Under the tail of a cargo drone hangs a fin that steadies it in yaw and hides the post of its rear foot. Please design the left skin; the right one mirrors it on the centre line.

All heights z are from the main legs' feet, with the aircraft level; x is aft from the nose.
- Post: 20 mm in diameter, upright, at x = 2350, on the centre line. It takes the landing load, so the skin does not.
- Wear shoe: its joint with the skin is level, at z = 56.
- Fuselage belly above, along the centre line: z = 340 at x = 2250, 420 at x = 2420.
- A level rib at z = 280 and a plug on the shoe will be cut to your inner face.
- A pusher propeller turns behind: stay ahead of x = 2620.

Air passes at 27 m/s, about 450 Pa. Expect sun, rain and grit. We build 60 aircraft a year.

With the landing load in the post, only air load and handling are left, so 1 mm ABS is enough. It is formed over a shallow plug, which releases easily, then routed and painted.

The post sets the thickness. At the shoe the section is 24 mm thick inside and 232 mm long, which leaves just under 2 mm beside the post. It grows to 38 mm and 478 mm at z = 500, above the belly line, so the fin gains area towards its root, where the bending is.

The leading edge therefore rakes forward going up, while the trailing edge stays almost upright near x = 2520, about 100 mm ahead of the limit.

The sheet is formed longer than needed at both ends. The router then cuts the foot level at z = 56 and the upper edge to the curve of the belly, so the fit there comes from trimming and not from forming.

The part in CadQuery (millimetres):

```python
"""Left fin skin."""

import math
import cadquery as cq

BOND, BUTT = 0.12, 0.16  # glue lines on a face, and between the edges of two skins
SKIN = 1.0
HULL = [
    (0, 12, 414, 438, 2.0, 2.0, 426, 0.2),
    (30, 47, 367, 487, 2.1, 2.2, 426, 0.12),
    (100, 87, 326, 565, 2.15, 2.45, 428, 0.09),
    (220, 127, 299, 642, 2.25, 3.15, 432, 0.075),
    (470, 170, 278, 731, 2.3, 3.7, 450, 0.065),
    (800, 188, 270, 787, 2.5, 2.9, 485, 0.065),
    (1300, 192, 271, 813, 2.6, 2.5, 530, 0.065),
    (1700, 186, 282, 811, 2.9, 2.4, 572, 0.065),
    (2040, 168, 302, 781, 3.7, 2.15, 616, 0.065),
    (2250, 137, 340, 766, 4.0, 2.05, 650, 0.07),
    (2420, 98, 420, 757, 3.5, 2.1, 678, 0.08),
    (2580, 47, 558, 753, 2.9, 2.4, 695, 0.095),
]
FIN_FOOT, FIN_HEAD = (56, 2288, 232, 12), (500, 2038, 478, 19)
FIN_ENDS = FIN_FOOT[0] - 10, FIN_HEAD[0] + 20  # the skins are formed longer, and trimmed


def steps(first, last, count):
    return [first + (last - first) * k / count for k in range(count + 1)]


def solve(rising, low, high):
    """Where a rising function passes zero."""
    for _ in range(36):
        middle = (low + high) / 2
        low, high = (middle, high) if rising(middle) < 0 else (low, middle)
    return middle


def battens(rows, measure=float):
    """Natural cubic splines through the columns of a table, as a function of its first column."""
    knots = [measure(row[0]) for row in rows]
    gaps = [b - a for a, b in zip(knots, knots[1:])]
    columns = list(zip(*rows))[1:]
    bends = [[0.0] * len(knots) for _ in columns]
    for v, bend in zip(columns, bends):
        for k in list(range(1, len(knots) - 1)) * 30:
            kink = (v[k + 1] - v[k]) / gaps[k] - (v[k] - v[k - 1]) / gaps[k - 1]
            bend[k] = (6 * kink - gaps[k - 1] * bend[k - 1] - gaps[k] * bend[k + 1]) / (2 * (gaps[k - 1] + gaps[k]))

    def row(x):
        at = measure(x)
        k = min(max(sum(knot <= at for knot in knots) - 1, 0), len(knots) - 2)
        a, b = (knots[k + 1] - at) / gaps[k], (at - knots[k]) / gaps[k]
        return [a * v[k] + b * v[k + 1] + ((a ** 3 - a) * m[k] + (b ** 3 - b) * m[k + 1]) * gaps[k] ** 2 / 6 for v, m in zip(columns, bends)]

    return row


hull_row = battens(HULL, lambda x: math.sqrt(x + 3))  # fair over the root of x, which rounds the nose


def oval(angle, fullness):
    c, s = math.cos(math.radians(angle)), math.sin(math.radians(angle))
    reach = (abs(c) ** fullness + abs(s) ** fullness) ** (-1 / fullness)
    return reach * c, reach * s


def hull_surface(x, angle):
    """The right side's outer face: -90 degrees is the keel, 90 the crown."""
    half, keel, crown, above, below, widest, draft = hull_row(x)
    across, up = oval(angle, above if angle > 0 else below)
    height = crown - widest if angle > 0 else widest - keel
    return cq.Vector(x, BUTT / 2 + half * across, widest + (height - draft * half * abs(across)) * up)


def belly(x, y):
    return hull_surface(x, solve(lambda angle: hull_surface(x, angle).y - abs(y), -90, 0)).z


def fin_row(z):
    share = (z - FIN_FOOT[0]) / (FIN_HEAD[0] - FIN_FOOT[0])
    return [a + (b - a) * share for a, b in zip(FIN_FOOT[1:], FIN_HEAD[1:])]


def fin_point(t, z, out=0):
    nose, chord, half = fin_row(z)
    before, here, after = [
        cq.Vector(nose + SKIN + (chord - SKIN) * u, BUTT / 2 + 2.6 * half * math.sqrt(u) * (1 - u))
        for u in (max(t - 1e-6, 0), t, t + 1e-6)
    ]
    way = (after - before).normalized() if t else cq.Vector(0, 1)
    return here + cq.Vector(-way.y, way.x) * out


def fin_side(z, out=0):
    return [fin_point(u * u, z, out) for u in steps(0, 1, 16)]


def fin_outline():
    """Side view: the upper edge follows the belly."""
    head = []
    for u in steps(0.1, 1, 9):
        z = solve(lambda z: z - belly(fin_point(u * u, z).x, fin_point(u * u, z).y), 250, 520)
        head.append((fin_point(u * u, z).x, z - 1.7 * BOND))
    trailing = [(fin_point(1, z).x - 0.5, z) for z in (head[-1][1], FIN_FOOT[0])]
    ahead, corner = (head[0][0] - 20, belly(head[0][0] - 20, 0) - 1.2), (trailing[0][0], trailing[0][1] - 0.5)
    return (
        cq.Workplane("XZ")
        .spline(head[:-1] + [corner])
        .lineTo(*trailing[1])
        .lineTo(ahead[0], FIN_FOOT[0])
        .lineTo(*ahead)
        .close()
    )


def fin_section(z):
    outer, inner = fin_side(z, SKIN), fin_side(z)
    knots = list(range(len(outer)))
    return (
        cq.Workplane("XY", origin=(0, 0, z))
        .spline(outer, parameters=knots)
        .lineTo(inner[-1].x, inner[-1].y)
        .spline(inner[-2::-1], parameters=knots, includeCurrent=True)
        .close()
        .val()
    )


def fin_sheet():
    return cq.Workplane(obj=cq.Solid.makeLoft([fin_section(z) for z in FIN_ENDS], True))


def make_fin_skin():
    return fin_sheet().intersect(fin_outline().extrude(50, both=True))


fin_skin = make_fin_skin()

result = fin_skin.mirror("XZ")
```
